- The part carries a fine woven mesh, 0.5 mm thick, that keeps dust out of a cabinet cooler.
- It slides down into a shallow steel pocket, open at the top: 220 mm wide and 5 mm deep inside. The pocket's front wall ends 127 mm above the stop, and its outer face is 6 mm from the housing.
- Behind it is an air window of 200 x 112 mm, centred 63 mm above the stop. A fan draws 160 m³/h through.
- Every two weeks someone pulls it up with one finger, under 10 N, with the fan running, and rinses it in warm water.
- The way up out of the pocket is free. Nothing may stand more than 15 mm forward of the housing.
- 3,000 a year.

The mesh is limp, so the frame must hold it flat against the air and survive a rinse every fortnight. PP is tough and takes up no water. I mould it over the mesh, which reaches 2 mm into the rim all round, so no glue or second frame is needed.

The outside is 218 x 127 x 3.5 mm: 1 mm of play each side in the pocket and 1.5 mm in depth. A 4 mm rim and 2.5 mm ribs divide it into twelve panes of about 51 x 38 mm, which support the mesh and leave some 23,000 mm² open.

The rim and the panes draft 1° the same way, so the mould simply opens. PP shrinks about 1.6%, or 3.5 mm over the width, and the mesh is too soft to resist it, so the cavity is cut larger. The mesh doesn't shrink along and would bag some 3 mm in each pane, so it must lie in the mould stretched by about 2%, held on pins.

The grip is a 50 mm wide lip that rises 8 mm and leans forward over the pocket. It stands about 4.5 mm proud of the pocket's face, enough for a fingertip.

CAD program (build123d, mm):

```python
"""Filter frame. The origin is the middle of its back, 63.5 mm above the stop; y points up, z away from the housing."""

from build123d import *

SHEET = 1
HOLDER_H = 128
FILTER_W, FILTER_H, FILTER_T, FILTER_RIM, FILTER_RIB = 218, HOLDER_H - SHEET, 3.5, 4, 2.5
GRIP_W, GRIP_H, GRIP_REACH, MESH_T = 50, 8, 10, 0.5
ON_BASE = (Align.CENTER, Align.CENTER, Align.MIN)


def flat(plane, outline, start, t=SHEET):
    """An outline on the plane, extruded by t from start."""
    with BuildPart() as part:
        with BuildSketch(plane.offset(start)):
            Polygon(*outline, align=None)
        extrude(amount=t, dir=plane.z_dir)
    return part.part


def make_filter_mesh():
    with BuildPart() as part:
        Box(FILTER_W - FILTER_RIM, FILTER_H - FILTER_RIM, MESH_T, align=ON_BASE)
    return part.part


GRIP = [(FILTER_H / 2, 0), (FILTER_H / 2 + GRIP_H, GRIP_REACH - 3), (FILTER_H / 2 + GRIP_H - 0.2, GRIP_REACH), (FILTER_H / 2 - 1, 2.5)]

pane_w, pane_h = (FILTER_W - 2 * FILTER_RIM + FILTER_RIB) / 4, (FILTER_H - 2 * FILTER_RIM + FILTER_RIB) / 3
with BuildPart() as part:
    with BuildSketch():
        Rectangle(FILTER_W, FILTER_H)
    extrude(amount=FILTER_T, taper=1)
    with BuildSketch(Plane.XY.offset(FILTER_T)), GridLocations(pane_w, pane_h, 4, 3):
        RectangleRounded(pane_w - FILTER_RIB, pane_h - FILTER_RIB, 1.5)
    extrude(amount=-FILTER_T, taper=1, mode=Mode.SUBTRACT)
    add(flat(Plane.YZ, GRIP, -GRIP_W / 2, GRIP_W))
    add(make_filter_mesh(), mode=Mode.SUBTRACT)

result = part.part
```
